A robot's forearm turns in a crossed roller bearing whose outer ring, 180 mm across and 25 wide, may come up to 0.1 under its width. The ring sits in a 180 mm bore against a shoulder that reaches in to 160; from the other side a gearbox nose, bored to 164, presses on it. The seat is nominally 25.48 deep. The part wanted here fills the room between ring and shoulder, so that the ring ends up nipped by 0.01 to 0.03 mm on every robot. The joint sees a tilting moment of up to 4,000 N·m. Plan for 300 a year, plus one with each bearing change.

No fixed thickness can give a nip of 0.01 to 0.03 on a ring that varies by 0.1, so this is a ring fitted to each bearing. It is laser cut from spring steel, and its faces are ground to the room measured at assembly plus 0.01 to 0.03.

The room runs from 25.48 − 25 = 0.48 to 25.48 − 24.9 = 0.58, so finished shims run from 0.49 to 0.61. A blank of 0.5 would be up to 0.11 too thin and would leave a narrow ring loose. So the blank is 0.8 thick, which leaves 0.19 to 0.31 to grind off.

The bore is 164, the same as the gearbox nose, so the outer ring is gripped between equal lands and the shim stays clear of the inner ring. The outside is 179.2: 0.4 mm of play all round keeps it off the corner radius of the seat, where it would ride up and falsify the fit.

That leaves a land 7.6 mm wide. A moment of 4,000 N·m loads it with at most 4,000,000/(π × 86²) = 172 N per mm of circumference, or 23 MPa, which hard steel takes without setting.

CAD program (FreeCAD, mm):

```python
"""J4 outer shim."""

import FreeCAD as App
import Part
from FreeCAD import Vector

J4_BEARING = (120, 180, 25)
J4_BEARING_LAND = 164
J4_SHIM = 0.8  # the blank, which is ground to the measured room plus 0.01 to 0.03
J4_SHIM_PLAY = 0.8
J4_OUTER_SHIM = J4_BEARING_LAND, J4_BEARING[1] - J4_SHIM_PLAY, J4_SHIM


def shim(bore, outside, thick):
    disc = Part.makeCylinder(outside / 2, thick)
    # The cutter runs 1 mm past both faces
    hole = Part.makeCylinder(bore / 2, thick + 2, Vector(0, 0, -1))
    return disc.cut(hole)


result = shim(*J4_OUTER_SHIM)
Part.show(result)
```
